- Seals the moulded rear cap of a camera barrel against the barrel's sawn end. IP55, in sun and rain.
- Datum: centre of the barrel's round top, radius 68 mm. Straight sides run down to 32 mm below it, then slant in to a flat bottom, 78 mm wide, 71 mm below.
- The barrel's wall is 4 mm thick; the cap's rim is about 3.4 mm, of which 1 mm stands out past the barrel all round.
- Four M4 screws pull the cap on, at ±53 mm, 22 mm up, and ±47 mm, 44 mm down. Their heads sit outside, in the wet; their threads in the barrel are blind.
- The cap is to close to 1.6 mm from the barrel. No solid stop holds it there, only its screws, set in medium threadlocker. The moulding is slightly uneven and bends if forced.
- The cap comes off for camera service.
- 400 a year.

The cap is plastic, so the seal must yield before the cap does. I choose soft EPDM, 40 Shore A, which stands sun and ozone. At 2 mm thick it is squeezed by 0.4 mm, a fifth, when the cap is home. That takes up an uneven rim with little force. Nothing solid stops the cap there, so the screws must set it: an M4 thread moves 0.7 mm a turn, so each is turned 0.4 / 0.7, a little over half a turn, after the cap touches the rubber. Pulled tight, they would crush the rubber and bend the cap.

The outside follows the barrel's end. The band is 6 mm wide, 2 mm more than the barrel's wall. The rim presses on about its outer 2.4 mm, well within the wall, so it still lands on rubber backed by metal if the cap sits a little off. The 2 mm inside the wall carry no load, but without them the discs round the screws would not reach the band.

The screws lie inside the band, and water could follow them in. Each gets a rubber disc 11 mm across with a 4.5 mm hole, and the discs run into the band. The gasket thus stays one piece and hangs on its screws during fitting. It is laser cut from sheet.

The part in FreeCAD (millimetres):

```python
"""Cap gasket. Soft rubber, 40 Shore A, that lies between the barrel's end and the cap's rim."""

import math
import FreeCAD as App
import Part
from FreeCAD import Vector

BARREL_R = 68
BARREL_LOW = 71
BARREL_FLAT = 39
BARREL_SIDE = 32
BARREL_WALL = 4
BARREL_PORTS = [(53, 22), (-53, 22), (47, -44), (-47, -44)]
CAP_GASKET_T = 2
CLEAR = {2.5: 2.9, 3: 3.4, 4: 4.5, 5: 5.5, 6: 6.6, 8: 9}


def studs(points, d, height):
    return [Part.makeCylinder(d / 2, height, Vector(x, y, 0)) for x, y in points]


def barrel_outline(inset, corner=1.5):
    """A flat face: a half circle on top, rounded corners below."""
    slope = math.atan2(BARREL_LOW - BARREL_SIDE, BARREL_R - BARREL_FLAT)
    r = BARREL_R - inset
    flat = BARREL_FLAT - inset * math.tan(slope / 2)
    low = inset - BARREL_LOW
    side = inset * math.tan(math.pi / 4 - slope / 2) - BARREL_SIDE
    spots = [Vector(*p, 0) for p in [(-r, 0), (-r, side), (-flat, low), (flat, low), (r, side), (r, 0)]]

    edges = [Part.Arc(spots[-1], Vector(0, r, 0), spots[0]).toShape()]
    last = spots[0]
    for before, p, after in zip(spots, spots[1:], spots[2:]):
        a = (before - p).normalize()
        b = (after - p).normalize()
        half = a.getAngle(b) / 2
        start = p + a * (corner / math.tan(half))
        middle = p + (a + b).normalize() * (corner / math.sin(half) - corner)
        end = p + b * (corner / math.tan(half))
        edges.append(Part.LineSegment(last, start).toShape())
        edges.append(Part.Arc(start, middle, end).toShape())
        last = end
    edges.append(Part.LineSegment(last, spots[-1]).toShape())
    return Part.Face(Part.Wire(edges))


def barrel_seal(outside, t):
    seal = outside.extrude(Vector(0, 0, t))
    seal = seal.cut(barrel_outline(BARREL_WALL + 2, 5).extrude(Vector(0, 0, t)))
    seal = seal.multiFuse(studs(BARREL_PORTS, 11, t)).removeSplitter()
    return seal.cut(studs(BARREL_PORTS, CLEAR[4], t))


gasket = barrel_seal(barrel_outline(0, 3), CAP_GASKET_T)

result = gasket
Part.show(result)
```
